- Needed: 500,000 a year, from a tool that opens straight.
- Job: the back of a toy insect. It holds a solar panel facing up and closes the body. Room: 50 x 22 mm.
- Datum: nose y = 0, wing underside z = 0, x sideways, mm.
- Panel: 26.6 x 9.8, board 0.8 thick under a clear dome, centred at y 20.7. Two 2 mm square solder pads on its back, at y 14.1 and 18.1, must be reached by a 1.6 mm soldering tip.
- Belly: seam at z = 0, drooping 6° ahead of y 10.3. Round 1.2 sockets at y 6.2 (floor z −3) and y 37.1 (open below).
- Motor below: can top z −1.6, rear shoulder y 23.6; it must not creep backward. A spinning weight starts at y 24.7.
- Feelers: 0.4 wire at x ±1.2, z −1.9, turning outward for 2.8 at y 5.2 and falling 7°, in open trenches 1.0 wide at the floor. They must stay down.

ABS, injection moulded along one vertical pull: the cavity forms the back and the panel's recess, the core everything underneath.

The recess is 27 x 10.2 mm, 0.2 mm clear of the panel on each side, over a 1 mm floor. A 10.6 x 7 mm opening leaves about 2.3 mm or more between the pads and the plastic, so the soldering tip has room.

Two hexagon pins, 1.3 mm across the corners, press into the 1.2 mm sockets. Only the corners crush, and they hold the seam shut while its glue sets. Their ends are chamfered 0.3 mm to find the holes.

A 3 mm wide rib stands 0.1 mm over the can. Its heel reaches 0.9 mm below the can's top, behind the shoulder, and ends at y 24.2, 0.5 mm short of the weight.

Tongues 0.8 mm wide at the tip fill the trenches down to the top of the wires and keep the feelers in place.

The body measures 42 x 19 mm, with a notched tail.

The part in FreeCAD (millimetres):

```python
"""Back shell."""

import FreeCAD as App
import Part
from FreeCAD import Vector
import math

LENGTH = 42
DRAFT = 2
CORE_DRAFT = 0.6  # on the motor's keeper; the pins are straight
NECK = 10.3  # the seam droops from here to the nose
DROOP = 6
OVERRUN = 0.5  # the seam's slope runs this far past the nose, and the tongues' strips start this far under the wires before they are trimmed
WING = [(0, 40.7), (0.8, 41.6), (1.9, LENGTH), (3.2, 41.4), (4.8, 40), (6.2, 38), (7.9, 34), (8.9, 30), (9.5, 23.5),
        (9.3, 18), (8.7, 14), (8.1, 12), (7.4, 10.9), (5.8, 9.9), (3, 9.4), (0, 9.3)]
WING_CROWN = (22.5, 0.58, 0.64, 2.2)
THORAX = [(0, 11), (3, 11), (5.4, 10.8), (6.8, 10), (7.5, 8.4), (7.1, 6.7), (6.1, 5), (5.2, 3.8), (4.4, 3.4), (2.4, 3.3), (0, 3.3)]
THORAX_CROWN = (7.2, 0.86, 0.76, 2.4)
HEAD = [(0, 4), (2.2, 4), (3.6, 3.8), (4.3, 3), (3.8, 1.8), (2.6, 0.7), (1.3, 0.2), (0, 0)]
HEAD_CROWN = (2.3, 0.66, 0.35, 1.7)
ROUND_SEAM, ROUND_TOP, ROUND_STEPS = 8, 84, 14  # sides follow an ellipse between these angles
NOTCH_FADE = 4  # how fast the tail notch closes up the wings' slope
PIN_YS = (6.2, 37.1)
PIN_D = 1.3
PIN_ENDS = (-2.7, -2.3)
LEAD_IN = 0.3
ROOT_R, ROOM_R = 0.2, 0.5  # inside corners
KEEPER_W, KEEPER_GAP = 3, 0.1
HEEL_T, HEEL_H, HEEL_SLOPE = 0.6, 1, 10
PANEL_Y, PANEL_W, PANEL_L = 20.7, 9.8, 26.6
PANEL_GAP, PANEL_CORNER = 0.2, 0.3
RECESS_FLOOR = 1
BOARD_T = 0.8
DOME_H = 1.6
PAD_YS = (14.1, 18.1)
LEAD_HOLE_W, LEAD_HOLE_L = 7, 10.6
ANTENNA_D = 0.4
ANTENNA_HANG = 7
ANTENNA_X, ANTENNA_Z = 1.2, -1.9
ANTENNA_SEAT, HOOK_L, HOOK_BEND = 5.2, 2.8, 0.8
TONGUE_W = 0.75
TRENCH_FRONT = 1.5
MOTOR_Y, MOTOR_Z = 23.6, -3.6
CAN_D = 4
SADDLE_YS = (13.1, 18, 22.6)


def seam_z(y):
    return min(y - NECK, 0) * math.tan(math.radians(DROOP))


def polygon(points):
    return Part.makePolygon(points + points[:1])


def under_seam():
    """All that lies on the belly's side of the seam."""
    nose, far = -OVERRUN, 2 * LENGTH
    outline = [(-far, -far), (far, -far), (far, 0), (NECK, 0), (nose, seam_z(nose)), (-far, seam_z(nose))]
    profile = Part.Face(polygon([Vector(-far, y, z) for y, z in outline]))
    return profile.extrude(Vector(2 * far, 0, 0))


def rounded_body(half, crown, droops=True, notched=False):
    """A pebble shape: the outline at the seam draws in to a flat crown above or below it."""
    middle, across, along, height = crown
    outline = half + [(-x, y) for x, y in half[-2:0:-1]]
    ring, run = outline + outline[:1], [0.0]
    for a, b in zip(ring, ring[1:]):
        run.append(run[-1] + math.hypot(b[0] - a[0], b[1] - a[1]))
    lean = math.tan(math.radians(DROOP)) if droops else 0
    seam, top = math.radians(ROUND_SEAM), math.radians(ROUND_TOP)
    sections = []
    for step in range(ROUND_STEPS + 1):
        turn, points = top * step / ROUND_STEPS, []
        rise = (math.sin(turn) - math.sin(seam)) / (math.sin(top) - math.sin(seam))
        way = (math.cos(seam) - math.cos(turn)) / (math.cos(seam) - math.cos(top))
        for x, y in ring if notched else outline:
            if notched and abs(x) < WING[2][0] and y > middle:
                y += (LENGTH - y) * (1 - (1 - way) ** NOTCH_FADE)
            x, y = x * (1 - way * (1 - across)), middle + (y - middle) * (1 - way * (1 - along))
            points.append(Vector(x, y, rise * height + (y - NECK) * lean))
        curve = Part.BSplineCurve()
        curve.interpolate(Points=points, PeriodicFlag=not notched, Parameters=run)
        sections.append(Part.Wire([curve.toShape()]))
    return Part.makeLoft(sections, True, False, False, 8)


def antenna_place(side):
    """Where an antenna's root meets its hook, the end that turns outward; x points along the hook."""
    return App.Placement(Vector(side * ANTENNA_X, ANTENNA_SEAT, ANTENNA_Z),
                         App.Rotation(Vector(0, 1, 0), 90 - side * (90 - ANTENNA_HANG)))


def hook_outline(half, front, z):
    """The outline of a strip along an antenna's root and hook, half its width to each side."""
    left, bend, end = ANTENNA_X, ANTENNA_X + HOOK_BEND, ANTENNA_X + HOOK_L
    seat, low = ANTENNA_SEAT, ANTENNA_SEAT - HOOK_BEND
    outer, inner = (HOOK_BEND + half) * math.sqrt(0.5), (HOOK_BEND - half) * math.sqrt(0.5)

    def line(a, b):
        return Part.makeLine(Vector(*a, z), Vector(*b, z))

    def arc(a, b, c):
        return Part.Arc(Vector(*a, z), Vector(*b, z), Vector(*c, z)).toShape()

    return Part.Wire([
        line((left - half, front), (left - half, low)),
        arc((left - half, low), (bend - outer, low + outer), (bend, seat + half)),
        line((bend, seat + half), (end, seat + half)),
        arc((end, seat + half), (end + half, seat), (end, seat - half)),
        line((end, seat - half), (bend, seat - half)),
        arc((bend, seat - half), (bend - inner, low + inner), (left + half, low)),
        line((left + half, low), (left + half, front)),
        arc((left + half, front), (left, front - half), (left - half, front)),
    ])


def hook_track(width, front, floor, draft):
    """An upright strip along each antenna's root and hook, from the station front. Its floor lies that far over the wire's axis."""
    low = ANTENNA_Z - ANTENNA_D / 2
    growth = (OVERRUN - low) * math.tan(math.radians(draft))
    track = Part.makeLoft([hook_outline(width / 2, front, low - OVERRUN),
                           hook_outline(width / 2 + growth, front, 0)], True, True)
    over_floor = Part.makeBox(2 * LENGTH, 2 * LENGTH, LENGTH, Vector(-LENGTH, -LENGTH, floor))
    over_floor.Placement = antenna_place(1)
    track = track.common(over_floor)
    return Part.makeCompound([track, track.mirror(Vector(0, 0, 0), Vector(1, 0, 0))])


def rounded_rectangle(width, length, radius, y, z):
    arcs = []
    for i, (sx, sy) in enumerate([(1, 1), (-1, 1), (-1, -1), (1, -1)]):
        centre = Vector(sx * (width / 2 - radius), y + sy * (length / 2 - radius), z)
        angles = [math.radians(90 * i + turn) for turn in (0, 45, 90)]
        arcs.append([centre + Vector(radius * math.cos(a), radius * math.sin(a), 0) for a in angles])
    edges = []
    for arc, following in zip(arcs, arcs[1:] + arcs[:1]):
        edges += [Part.Arc(*arc).toShape(), Part.makeLine(arc[2], following[0])]
    return Part.Wire(edges)


def drafted_pocket(width, length, radius, y, z, height):
    """A rounded rectangle that widens upward by the draft."""
    growth = height * math.tan(math.radians(DRAFT))
    return Part.makeLoft([rounded_rectangle(width, length, radius, y, z),
                          rounded_rectangle(width + 2 * growth, length + 2 * growth, radius + growth, y, z + height)], True, True)


def panel_recess():
    """The panel's seat, and the opening round its solder pads."""
    seat = drafted_pocket(PANEL_W + 2 * PANEL_GAP, PANEL_L + 2 * PANEL_GAP, PANEL_CORNER, PANEL_Y, RECESS_FLOOR, BOARD_T + DOME_H)
    floor = min(seat.Faces, key=lambda face: face.CenterOfMass.z)
    seat = seat.makeFillet(ROOT_R, floor.Edges)
    opening = drafted_pocket(LEAD_HOLE_W, LEAD_HOLE_L, ROOM_R, sum(PAD_YS) / 2, 0, RECESS_FLOOR)
    return seat.fuse(opening).removeSplitter()


def back_skin():
    """Wings, thorax and head above the seam."""
    wings = rounded_body(WING, WING_CROWN, droops=False, notched=True)
    thorax = rounded_body(THORAX, THORAX_CROWN)
    head = rounded_body(HEAD, HEAD_CROWN)
    return wings.fuse(thorax).removeSplitter().fuse(head).removeSplitter()


def shell_pilots():
    """Two pins and the motor's keeper, under the back shell."""
    over_can, front, back = MOTOR_Z + CAN_D / 2 + KEEPER_GAP, SADDLE_YS[-1], MOTOR_Y + HEEL_T
    pilots = []
    for y, end in zip(PIN_YS, PIN_ENDS):
        corners = [Vector(PIN_D / 2 * math.cos(math.radians(a)), y + PIN_D / 2 * math.sin(math.radians(a)), end)
                   for a in range(0, 360, 60)]
        pin = Part.Face(polygon(corners)).extrude(Vector(0, 0, seam_z(y) + LEAD_IN - end))
        tip = min(pin.Faces, key=lambda face: face.CenterOfMass.z)
        pilots.append(pin.makeChamfer(LEAD_IN, tip.Edges))

    heel_z = over_can - HEEL_H
    sections = []
    for z in (0, heel_z):
        inset = -z * math.tan(math.radians(CORE_DRAFT))
        x = KEEPER_W / 2 - inset
        sections.append(polygon([Vector(-x, front + inset, z), Vector(x, front + inset, z),
                                 Vector(x, back - inset, z), Vector(-x, back - inset, z)]))
    keeper = Part.makeLoft(sections, True, True)
    can_room = [(front, over_can), (front, heel_z), (MOTOR_Y + HEEL_H * math.tan(math.radians(HEEL_SLOPE)), heel_z),
                (MOTOR_Y, over_can)]
    profile = Part.Face(polygon([Vector(-KEEPER_W, y, z) for y, z in can_room]))
    pilots.append(keeper.cut(profile.extrude(Vector(2 * KEEPER_W, 0, 0))))
    return Part.makeCompound(pilots)


shell = back_skin().cut(under_seam())
shell = shell.fuse(shell_pilots()).removeSplitter()
underside = [face for face in shell.Faces if isinstance(face.Surface, Part.Plane) and len(face.Wires) > 1]
roots = [edge for face in underside for root in face.Wires if not root.isSame(face.OuterWire) for edge in root.Edges]
shell = shell.makeFillet(ROOT_R, roots)
shell = shell.fuse(hook_track(TONGUE_W, TRENCH_FRONT, ANTENNA_D / 2, DRAFT)).removeSplitter()
shell = shell.cut(panel_recess())

result = shell
Part.show(result)
```
